Five prosthetic ankles a year each need one housing that joins an oil cylinder, its valve and its drive. The datum is the cylinder axis at the joint with the gear cap, with depths measured down from there. A 20.7 mm liner stands from 5.2 to 57.5 mm deep, and a 22.4 mm rod guide follows to the end cap at 68 mm.

Parallel to the axis lie a 12 mm drive motor at (13.5, −11.8), its face 8.5 mm deep, under a 6 × 12 × 4 mm pinion bearing; a 12 mm valve motor at (11.9, 17.0), its face 15.2 mm deep, under a 13 mm valve sleeve that stands 6.9 mm proud of the joint; and a 12 mm free piston at (19.2, 1.6), which needs 59.5 mm of bore. The 9 mm screw bearing is on the axis, over a bush and a 6 mm seal that keeps the cylinder's pressure out of the gear chamber. An M5 check valve at (−0.8, 12.0) relieves that chamber into the liner's head at 5 bar. The free piston's upper side needs a vent to the air.

Oil at up to 11.6 MPa must pass from the liner's head through the valve to its foot and the free piston. The side walls allow 17.5 mm towards −x and 27.5 mm towards +x.

With this many parallel bores at fixed centres, a solid block is simplest: milled from 7075-T6 and bored from its two ends, so each bearing and its gear centre come from one set-up.

The outside follows the bores as a ring of lobes, with 1.5 mm round the drive motor and small bosses only where M2.5 screws need them. Between cylinder and drive motor the wall is 17.93 − 10.35 − 6 = 1.58 mm. As a hoop it carries 11.6 × 10.35 / 1.58 = 76 MPa. The groove for the liner's seal thins it to 0.83 mm, over a width of 1.4 mm. Round the rod guide it is 0.73 mm, but only the low-pressure side reaches there.

Two 2.5 mm drillings slant at 45° from the valve to a crescent-shaped gallery round the liner's head. A 3.8 mm duct runs the full length to the rod end and the free piston, and is plugged at the end face. Where O-rings must pass an oil way on assembly, the bore is relieved and a 30° cone leads the ring back in, so that no edge cuts it.

The part in CadQuery (millimetres):

```python
"""Actuator body."""

import math
import cadquery as cq


def polar(radius, angle, about=(0, 0)):
    return (about[0] + radius * math.cos(math.radians(angle)), about[1] + radius * math.sin(math.radians(angle)))


LEAD_IN = 0.4
DOWEL_ROOM = 0.6  # drilled beyond a reamer's end
SEATED = 0.008
BODY_L, FLANGE_T, TOP_BOSS_L, END_BOSS_L, BOSS_END_R = 68, 3.5, 13, 14, 2
MODULE = 0.5
HELIX = 25
PINION_TEETH = 20
WHEEL_TEETH = 45
CENTRES = MODULE * (PINION_TEETH + WHEEL_TEETH) / 2 / math.cos(math.radians(HELIX))
MOTOR_ANGLE, VALVE_ANGLE, VALVE_OFFSET = -41, 55, 20.8
AXIS, MOTOR, VALVE = (0, 0), polar(CENTRES, MOTOR_ANGLE), polar(VALVE_OFFSET, VALVE_ANGLE)
ACCUMULATOR, DUCT, DUCT_D, DUCT_PLUG_D, DUCT_PLUG_L = (19.2, 1.6), (12, 7.4), 3.8, 4, 4
CAP_SCREWS = [polar(18.1, -76.5), polar(10.7, -35, MOTOR), polar(11.6, 36, VALVE), polar(18.1, 89.5)]
END_SCREWS = [(3.7, -15.3), (20.6, -6.9), (19.7, 11.3), (1.2, 16)]
CAP_DOWELS, CAP_DOWEL_D, CAP_DOWEL_L = [(23.7, -6), (23.7, 9)], 2, 5
CAP_THREAD = 7.8
END_THREAD = 8.3
BOSS_R = 2.8
BARREL = [(AXIS, 14.3, 4), (MOTOR, 7.5, 0), (ACCUMULATOR, 7.3, 0), (VALVE, 8.3, 4)]
BARREL_END = [(AXIS, 14.3, 3), (END_SCREWS[0], 2.6, 1.6), (MOTOR, 7.5, 0), (ACCUMULATOR, 7.3, 0), (VALVE, 8.3, 1.6), (END_SCREWS[3], 2.6, 3)]
BARREL_TOP, FLANGE = ([(AXIS, main, hollow), (CAP_SCREWS[0], BOSS_R, 1.6), (MOTOR, motor, 1.6), (CAP_SCREWS[1], BOSS_R, 0), (ACCUMULATOR, 7.3, 0), (CAP_SCREWS[2], BOSS_R, 1.6), (VALVE, valve, 1.6), (CAP_SCREWS[3], BOSS_R, hollow)]
                      for main, motor, valve, hollow in ((14.3, 7.5, 8.3, 4), (16.8, 9.6, 10.5, 1.6)))
LINER_D = 20.7
GALLERY_D = 22.4
HEAD_Z = -5.2
ROD_GALLERY_Z, LINER_SEAL_Z, LINER_GROOVE_D, SMALL_GROOVE_W = -52, -47, 22.2, 1.4
HEAD_GALLERY = (polar(1.8, 100), 20, -11, HEAD_Z)  # centre, diameter and height of a crescent that keeps away from the drive's bores
BYPASS = polar(12, 94)
BYPASS_D = 5
BYPASS_THREAD = 5.5
BYPASS_DEPTH = 9
POCKET_D, MOTOR_FACE_Z, VALVE_FACE_Z, ACCUMULATOR_TOP_Z, VENT_D = 12, -8.5, -15.2, -2.5, 1.5
MOTOR_SCREW_R, MOTOR_SCREW_ROOM, MOTOR_FLOOR_T, SHAFT_HOLE_D = 4, 3.2, 1.4, 3.6
BEARING_TOP_Z = 0.3
PINION_STEP_D = 11.2
GLAND_D = 6
GLAND_LEAD = 0.3
GLAND_ANGLE = 30
SCREW_BUSH_Z = -3.1
SLEEVE_D = 13
SLEEVE_TOP_Z = 6.9
SLEEVE_END_Z = -12.2
VALVE_BOSS_R = 7.5
VALVE_SCOOP = (polar(4.2, -90, VALVE), 10, -9.2, -6.2)  # centre, diameter and height of the way from valve to duct
ROD_SCOOP = (polar(9, 35), 10, -56, -53)  # the way from the rod end to the duct
ACCUMULATOR_SCOOP = (polar(3.8, 128, ACCUMULATOR), 10, -63.5, -60.5)  # the way from the duct to the accumulator's foot
SEAL_RELIEFS, RELIEF_CONE = [(VALVE, SLEEVE_D, 0.25, 0.5, -3.5), (VALVE, SLEEVE_D, 0.25, -6, -9.4), (ACCUMULATOR, POCKET_D, 0.3, -63.7, -60.3)], 30
SLANT_D, SLANT_ANGLE, SLANT_Z, SLANT_L = 2.5, 45, -1.6, 9.5
SLANT_TURNS = (3, -24)  # two drillings fan out from the valve
PITCH = {1.6: 0.35, 2: 0.4, 2.5: 0.45, 3: 0.5, 4: 0.7, 5: 0.8, 6: 1, 8: 1.25}
CLEARANCE = {1.6: 1.8, 2: 2.2, 2.5: 2.7, 3: 3.4, 4: 4.5, 5: 5.5}
BEARINGS = {"top": (3, 7, 3, 4.3), "screw": (4, 9, 4, 8.8), "thrust": (3, 8, 3.5, 7.8), "pinion": (6, 12, 4, 8.2), "eye": (6, 16, 12, 9)}  # bore, outside, width, inner ring or shaft washer
UP = (0, 0, 1)
DOWN = (0, 0, -1)
RIGHT = (1, 0, 0)


def lobed(lobes, z):
    """The closed outline round a ring of lobes, at height z."""
    links = []
    for (a, ra, hollow), (b, rb, _) in zip(lobes, lobes[1:] + lobes[:1]):
        gap, heading = math.dist(a, b), math.degrees(math.atan2(b[1] - a[1], b[0] - a[0]))
        if hollow:
            leave = heading - math.degrees(math.acos((gap**2 + (ra + hollow) ** 2 - (rb + hollow) ** 2) / (2 * gap * (ra + hollow))))
            centre = polar(ra + hollow, leave, a)
            arrive = math.degrees(math.atan2(centre[1] - b[1], centre[0] - b[0]))
            middle = polar(hollow, leave + 180 - (leave - arrive) % 360 / 2, centre)
        else:
            leave = arrive = heading - math.degrees(math.acos((ra - rb) / gap))
            middle = None
        links.append((leave, arrive, polar(rb, arrive, b), middle))
    outline = cq.Workplane("XY", origin=(0, 0, z)).moveTo(*links[-1][2])
    for (centre, radius, _), (_, start, _, _), (end, _, landing, middle) in zip(lobes, links[-1:] + links, links):
        outline = outline.threePointArc(polar(radius, start + (end - start) % 360 / 2, centre), polar(radius, end, centre))
        outline = outline.threePointArc(middle, landing) if middle else outline.lineTo(*landing)
    return outline.close()


def slab(lobes, start, end):
    """Extrudes a ring of lobes between two heights."""
    return lobed(lobes, start).extrude(end - start)


def turned(profile, at=(0, 0, 0), way=UP):
    """Revolves (radius, height) corners about the line from at along way."""
    solid = cq.Workplane("XZ").polyline(profile).close().revolve(360, (0, 0, 0), (0, 1, 0)).val()
    return solid.moved(cq.Location(cq.Plane(origin=at, normal=way)))


def hole(at, way, d, depth, lead=0.0, point=False):
    """A hole from at along way, with a lead-in chamfer, and a flat bottom or a drill's point."""
    mouth = [(0, 0), (d / 2 + lead, 0), (d / 2, lead)] if lead else [(0, 0), (d / 2, 0)]
    return turned([*mouth, (d / 2, depth), (0, depth + point * d / 2 * math.tan(math.radians(20)))], at, way)


def tapped(at, way, d, depth):
    """A blind thread at its major diameter, drilled three pitches deeper."""
    return hole(at, way, d, depth).fuse(hole(at, way, d - PITCH[d], depth + 3 * PITCH[d], point=True))


def reamed(at, way, d, depth):
    return hole(at, way, d, depth).fuse(hole(at, way, d - 0.2, depth + DOWEL_ROOM, point=True))


def seat(bearing):
    return BEARINGS[bearing][1] - SEATED


def across(centre, radius, angle):
    return [polar(radius, angle + turn, centre) for turn in (0, 180)]


def slant_drillings():
    """Where each way from the valve to the head end leaves the sleeve's bore, and its direction."""
    run, fall = math.sin(math.radians(SLANT_ANGLE)), math.cos(math.radians(SLANT_ANGLE))
    return [(cq.Vector(*polar(-SLEEVE_D / 2, VALVE_ANGLE + turn, VALVE), SLANT_Z), cq.Vector(*polar(-run, VALVE_ANGLE + turn), -fall)) for turn in SLANT_TURNS]


def motor_screws(centre):
    return across(centre, MOTOR_SCREW_R, (MOTOR_ANGLE if centre == MOTOR else VALVE_ANGLE) + 90)


def body_skin():
    top = slab(BARREL_TOP, -TOP_BOSS_L, -FLANGE_T).faces("<Z").edges().fillet(BOSS_END_R)
    foot = slab(BARREL_END, -BODY_L, END_BOSS_L - BODY_L).faces(">Z").edges().fillet(BOSS_END_R)
    return (
        top.union(foot)
        .union(slab(BARREL, END_BOSS_L - BODY_L - BOSS_END_R, BOSS_END_R - TOP_BOSS_L))
        .union(slab(FLANGE, -FLANGE_T, 0))
        .union(cq.Workplane("XY").center(*VALVE).circle(VALVE_BOSS_R).extrude(SLEEVE_TOP_Z))
    )


end = -BODY_L
body = body_skin()

# cylinder, wider round the liner's foot and the rod guide, with a groove for the liner's seal
body = (
    body.cut(hole((0, 0, end), UP, LINER_D, HEAD_Z - end))
    .cut(hole((0, 0, end), UP, GALLERY_D, ROD_GALLERY_Z - end, LEAD_IN))
    .cut(hole((0, 0, LINER_SEAL_Z - SMALL_GROOVE_W / 2), UP, LINER_GROOVE_D, SMALL_GROOVE_W))
)

# one seat for the screw's bush and bearing, and the seal's gland under it
body = body.cut(hole((0, 0, 0), DOWN, seat("screw"), -SCREW_BUSH_Z, 0.3))
body = body.cut(turned([(0, HEAD_Z), (GLAND_D / 2, HEAD_Z), (GLAND_D / 2, SCREW_BUSH_Z - GLAND_LEAD / math.tan(math.radians(GLAND_ANGLE))), (GLAND_D / 2 + GLAND_LEAD, SCREW_BUSH_Z), (0, SCREW_BUSH_Z)]))

# drive
body = body.cut(hole((*MOTOR, 0), DOWN, seat("pinion"), BEARINGS["pinion"][2] - BEARING_TOP_Z, 0.3))
body = body.cut(hole((*MOTOR, 0), DOWN, PINION_STEP_D, -MOTOR_FACE_Z - MOTOR_FLOOR_T))

# valve
body = body.cut(hole((*VALVE, SLEEVE_TOP_Z), DOWN, SLEEVE_D, SLEEVE_TOP_Z - SLEEVE_END_Z, LEAD_IN))
for p in motor_screws(VALVE):
    body = body.cut(hole((*p, SLEEVE_END_Z), DOWN, MOTOR_SCREW_ROOM, SLEEVE_END_Z - VALVE_FACE_Z - MOTOR_FLOOR_T))
for centre, face in ((MOTOR, MOTOR_FACE_Z), (VALVE, VALVE_FACE_Z), (ACCUMULATOR, ACCUMULATOR_TOP_Z)):
    body = body.cut(hole((*centre, end), UP, POCKET_D, face - end - DOWEL_ROOM, LEAD_IN))
    body = body.cut(hole((*centre, end), UP, POCKET_D - 0.2, face - end))
for centre, face in ((MOTOR, MOTOR_FACE_Z), (VALVE, VALVE_FACE_Z)):
    body = body.cut(hole((*centre, face), UP, SHAFT_HOLE_D, 4))
    for p in motor_screws(centre):
        body = body.cut(hole((*p, face), UP, CLEARANCE[1.6], 2))

# air vent above the free piston, then the oil ways
body = body.cut(hole((ACCUMULATOR[0] + 5, ACCUMULATOR[1], ACCUMULATOR_TOP_Z - 1), RIGHT, VENT_D, 3))
body = body.cut(hole((*DUCT, 0), DOWN, DUCT_D, BODY_L))
body = body.cut(hole((*DUCT, end), UP, DUCT_PLUG_D, DUCT_PLUG_L))
for centre, d, low, high in (HEAD_GALLERY, VALVE_SCOOP, ROD_SCOOP, ACCUMULATOR_SCOOP):
    body = body.cut(hole((*centre, low), UP, d, high - low))
for centre, bore, depth, enter, leave in SEAL_RELIEFS:
    tip = leave + math.copysign(depth / math.tan(math.radians(RELIEF_CONE)), leave - enter)
    body = body.cut(turned([(0, enter), (bore / 2 + depth, enter), (bore / 2 + depth, leave), (bore / 2, tip), (0, tip)], (*centre, 0)))
body = body.cut(hole((*BYPASS, 0), DOWN, BYPASS_D, BYPASS_THREAD))
body = body.cut(hole((*BYPASS, 0), DOWN, BYPASS_D - PITCH[BYPASS_D], BYPASS_DEPTH, point=True))
for mouth, way in slant_drillings():
    body = body.cut(hole(mouth - way * 3, way, SLANT_D, SLANT_L + 3, point=True))
for p in CAP_SCREWS:
    body = body.cut(tapped((*p, 0), DOWN, 2.5, CAP_THREAD))
for p in END_SCREWS:
    body = body.cut(tapped((*p, end), UP, 2.5, END_THREAD))
for p in CAP_DOWELS:
    body = body.cut(reamed((*p, 0), DOWN, CAP_DOWEL_D, CAP_DOWEL_L / 2))

result = body
```
